- Cools the power chip of a loudspeaker amplifier inside a closed cabinet: 3.7 W, air at 50 °C, chip limit 150 °C.
- Datum: x from the module's middle, y back from the front plate, z up from the circuit board's top.
- The chip sits at x −25, y 57, with its metal top at z 1.2. Paste fills the joint.
- The board is 1.6 mm thick and can be drilled beside the chip; M3 × 6 screws are the house standard.
- An aluminium bracket stands to the left, its flat inner face at x −43, up to z 20.4. It leads to the front plate and may take heat. Its outer side has a channel 6.5 mm high, centred on z 10.85, which leaves a 1.4 mm web.
- Connectors limit the room to x −2.4 on the right and y 36.4 in front. An upper board covers everything forward of y 45 at z 30.4.
- Yearly need: 50,000.

Fins alone would keep the chip under its limit, but would run too hot for the parts beside them. A sink that fits the room has about 50 cm² of useful surface, or 20 K/W at 10 W/m²K, which means 74 K above the cabinet's air. That is 124 °C, and the 26 K left, or 7 K/W, is enough for the paste and a chip with a metal top. But plastic connectors, commonly rated for 85 to 105 °C, stand within 5 mm of the sink. So the left side is a flat face that bears on the bracket and passes heat to it.

Aluminium 6063-T6 is extruded, sawn to 24 mm, drilled and tapped. The section is 36 × 24 mm with a 5 mm base and six 1.6 mm fins. The 5.3 mm gaps are 19 mm deep, a ratio that an extrusion die bears. The fin tips are rounded.

Two feet stand on the board, with an M3 thread in each, 29 mm apart. Between them the base is arched, and a 5 mm ridge comes down to 1.2 mm above the board to meet the chip.

The gap between the two left-hand fins is filled to a height of 14 mm. This boss takes the cross thread at z 10.85, where a screw through the bracket's web pulls the faces together.

The model, in CadQuery:

```python
"""Heat sink. An extrusion on two feet, with a ridge between them that comes down to the chip.

The origin is on the board's top under the sink's middle, at x -25, y 50 of the brief's datum.
"""

import cadquery as cq

SCREW_ZS = (25.6, 38.1)
M3 = 3
M3_PITCH = 0.5
TAP_DEPTH, DRILL_DEPTH = 6, 7  # M3 holes in the feet; the right one comes out through the base
MAIN_TOP = 21
CHANNEL_Z = sum(SCREW_ZS) / 2 - MAIN_TOP
SINK_W, SINK_L, SINK_H, SINK_BASE, SINK_BOSS_H, SINK_SCREW_PITCH = 36, 24, 24, 5, 14, 29
SINK_ARCH, SINK_RIDGE_W, FINS, FIN_T = (23, 2.2), 5, 6, 1.6
CHIP_H = 1.2
FOOT = (True, False)

pitch = (SINK_W - FIN_T) / (FINS - 1)
sink = (
    cq.Workplane("XZ")
    .rect(SINK_W, SINK_BASE, centered=FOOT)
    .extrude(SINK_L / 2, both=True)
    .rarray(pitch, 1, FINS, 1)
    .rect(FIN_T, SINK_H, centered=FOOT)
    .extrude(SINK_L / 2, both=True)
    .moveTo(-SINK_W / 2, 0)
    .rect(pitch + FIN_T, SINK_BOSS_H, centered=False)
    .extrude(SINK_L / 2, both=True)
    .moveTo(0, 0)
    .rect(*SINK_ARCH, centered=FOOT)
    .extrude(SINK_L / 2, both=True, combine="cut")
    .moveTo(0, CHIP_H)
    .rect(SINK_RIDGE_W, SINK_ARCH[1], centered=FOOT)
    .extrude(SINK_L / 2, both=True)
)
sink = (
    sink.edges("|Y")
    .filter(lambda e: e.Center().z > SINK_BASE - 0.1)
    .fillet(FIN_T / 2 - 0.1)
)
sink = (
    sink.faces("<Z")
    .workplane(origin=(0, 0, 0))
    .rarray(SINK_SCREW_PITCH, 1, 2, 1)
    .cboreHole(M3 - M3_PITCH, M3, TAP_DEPTH, DRILL_DEPTH)
)
sink = (
    sink.faces("<X")
    .workplane(origin=(0, 0, CHANNEL_Z))
    .hole(M3, pitch + FIN_T)
)

result = sink
```
